- Needed: 100,000 a year of an intermediate gear that carries a screwdriver's turn from a pinion to the time-unit disc of a timer relay.
- It runs on a fixed 1.8 mm axle. Heights count forward from the floor on which the axle stands; its tip is at 2.6 mm.
- Pinion: acetal, 15 teeth, 6.6 mm away, at 0.2 to 1.9 mm. Ahead of its teeth is a 5.0 mm collar.
- Disc: acetal, 36 teeth, 10.8 mm away and 125 degrees round from the pinion, at 0.2 to 1.6 mm. Ahead of its teeth is a 13.2 mm boss, up to 2.9 mm.
- All teeth are module 0.4, 20 degrees.
- A numeral plate slides across part of the front, its back at 2.95 mm. The next part ahead is a fixed plate at 4.2 mm.
- Tooth force: 15 mN m at the disc (estimate, to be tested) / 7.2 mm = 2.1 N, a few times a year, at -10 to +55 C.

The axle positions settle the teeth: 2 x 6.6 / 0.4 - 15 = 18. Width and material are left to choose.

The gear is 2.7 mm wide, though the disc's teeth are only 1.4 mm. It fills the height from 0.2 mm above the floor to 0.05 mm behind the numeral plate, so the plate keeps it in mesh without a clip. At 1.4 mm wide it could slide forward until its back stood at 1.55 mm, almost clear of the disc's teeth, which end at 1.6 mm.

Full-height teeth still pass their neighbours. With a tip radius of 4.0 mm they miss the pinion's collar by 0.1 mm and the disc's boss by 0.2 mm.

Both mates are acetal, so this one is PA6: unlike plastics wear less on each other. It is injection moulded, with a 2.0 mm bore that leaves 0.1 mm a side on the axle. The gate lies in a recess 0.35 mm deep in the front face, where its mark can't scrape the sliding plate.

CAD program (FreeCAD, mm):

```python
"""Idler. Its axis is z, which points forward; the floor from which heights count is at z = -5.2."""

import FreeCAD as App
import Part
from FreeCAD import Vector
from math import acos, cos, degrees, radians, sin, tan

END_PLAY = 0.2  # along the axis, between the floor and the gear's back


def polar(radius, angle):
    return Vector(radius * cos(radians(angle)), radius * sin(radians(angle)), 0)


FLOOR_Z = -5.2
MODULE, BACKLASH, PRESSURE_ANGLE = 0.4, 0.06, 20
IDLER = 18
GEAR_BACK_Z = FLOOR_Z + END_PLAY
DRUM_Z = -2.3
STUB_D = 2
GATE_R, DIMPLE_D, DIMPLE_DEEP = 1.55, 1.2, 0.35  # pin gates lie sunk, clear of what slides over them


def gear_outline(teeth):
    """Involute spur gear with a tooth on +x."""
    pitch_r = MODULE * teeth / 2
    base_r, root_r, tip_r = pitch_r * cos(radians(PRESSURE_ANGLE)), pitch_r - 1.25 * MODULE, pitch_r + MODULE

    def involute(r):
        return tan(acos(base_r / r)) - acos(base_r / r)

    def half_angle(r):
        return 90 / teeth + degrees(involute(pitch_r) - involute(r) - BACKLASH / 4 / pitch_r)

    flank_r = (max(base_r, root_r - 0.05), pitch_r, tip_r)
    root_half = half_angle(flank_r[0])
    pitch = 360 / teeth
    edges = []
    for i in range(teeth):
        middle = i * pitch
        rising = [polar(r, middle - half_angle(r)) for r in flank_r]
        falling = [polar(r, middle + half_angle(r)) for r in reversed(flank_r)]
        root_start = polar(root_r, middle - root_half)
        root_end = polar(root_r, middle + root_half)
        next_root = polar(root_r, middle + pitch - root_half)
        edges += [
            Part.LineSegment(root_start, rising[0]).toShape(),
            Part.Arc(*rising).toShape(),
            Part.Arc(rising[-1], polar(tip_r, middle), falling[0]).toShape(),
            Part.Arc(*falling).toShape(),
            Part.LineSegment(falling[-1], root_end).toShape(),
            Part.Arc(root_end, polar(root_r, middle + pitch / 2), next_root).toShape(),
        ]
    return Part.Face(Part.Wire(edges))


teeth = gear_outline(IDLER)
teeth.translate(Vector(0, 0, GEAR_BACK_Z))
idler = teeth.extrude(Vector(0, 0, DRUM_Z - GEAR_BACK_Z))
idler = idler.cut(Part.makeCylinder(STUB_D / 2, DRUM_Z - GEAR_BACK_Z, Vector(0, 0, GEAR_BACK_Z)))
idler = idler.cut(Part.makeCylinder(GATE_R + DIMPLE_D / 2, DIMPLE_DEEP, Vector(0, 0, DRUM_Z - DIMPLE_DEEP)))

result = idler
Part.show(result)
```
